Design the straight member of a robot's upper arm, 6,000 a year. It joins two aluminium end pieces for good. Their faces stand 385.2 mm apart and are Ø110 outside. Each has a spigot, 8 mm long, which will be turned to suit your bore, and two opposite notches, 12 mm wide and 3.15 deep, in its face.

Under a steady 285 N m along its whole length, the member may bend by no more than 1.5 mrad from end to end. An emergency stop brings 810 N m. One end may be twisted against the other by 0.15° at most. Four thin wires run inside, with room to turn. Every gram counts, since the shoulder has to lift it. The outside is in view and is wiped down.

Stiffness decides the wall. In aluminium, Ø110 with a 2 mm wall would bend 285 × 0.385 / 69,300 = 1.6 mrad, which is too much. With 2.5 mm it is 285 × 0.385 / 85,400 = 1.3 mrad, for 0.88 kg. A 3 mm wall would bend 285 × 0.385 / 101,000 = 1.1 mrad, but that is more metal than the limit asks for, and weighs 0.17 kg more. So the wall is 2.5 mm, and the spigots are turned to suit its 105 mm bore.

The stress in an emergency stop is 810,000 / 22,200 = 36.5 MPa. That is low enough to weld the ends on, although the heat softens the metal there. So the tube is 6063-T6, extruded, sawn, and anodised after welding.

Sawn ends aren't square enough to set an arm, so both are faced on the mill. The same cut leaves two opposite tongues at each end, 3 mm long and 11.9 wide. In the 12 mm notches they have 0.05 mm a side, or 0.053° of twist at each end and 0.11° together. The weld then covers them.

The model, in FreeCAD:

```python
"""Upper tube."""

import FreeCAD as App
import Part
from FreeCAD import Vector

UPPER_ARM = 612.7
LARGE_SEAM_WIDTH = 13
MEDIUM_SEAM_WIDTH = 12
LARGE_BRANCH = 81.5
MEDIUM_BRANCH = 61
UPPER_TUBE_D, UPPER_TUBE_WALL = 110, 2.5
WELD_BACK = 30
TONGUE, TONGUE_LENGTH, TONGUE_PLAY = 12, 3, 0.05  # two opposite tongues on each faced end of a tube clock its end piece; the weld covers them
SHOULDER_CONE_LENGTH = LARGE_SEAM_WIDTH / 2 + WELD_BACK
UPPER_CUFF_LENGTH = MEDIUM_SEAM_WIDTH / 2 + WELD_BACK
UPPER_START = LARGE_BRANCH + LARGE_SEAM_WIDTH / 2
UPPER_STOP = UPPER_ARM - MEDIUM_BRANCH - MEDIUM_SEAM_WIDTH / 2
UPPER_TUBE_LENGTH = UPPER_STOP - UPPER_START - SHOULDER_CONE_LENGTH - UPPER_CUFF_LENGTH


def band(inner, outer, z0, z1):
    base = Vector(0, 0, z0)
    return Part.makeCylinder(outer, z1 - z0, base).cut(Part.makeCylinder(inner, z1 - z0, base))


d = UPPER_TUBE_D
wall = UPPER_TUBE_WALL
length = UPPER_TUBE_LENGTH

tube = band(d / 2 - wall, d / 2, -TONGUE_LENGTH, length + TONGUE_LENGTH)
tongue_width = TONGUE - 2 * TONGUE_PLAY
for z in (-TONGUE_LENGTH, length):
    waste = Part.makeCylinder(d, TONGUE_LENGTH, Vector(0, 0, z))
    tongues = Part.makeBox(2 * d, tongue_width, TONGUE_LENGTH, Vector(-d, -tongue_width / 2, z))
    tube = tube.cut(waste.cut(tongues))

result = tube.removeSplitter()
Part.show(result)
```
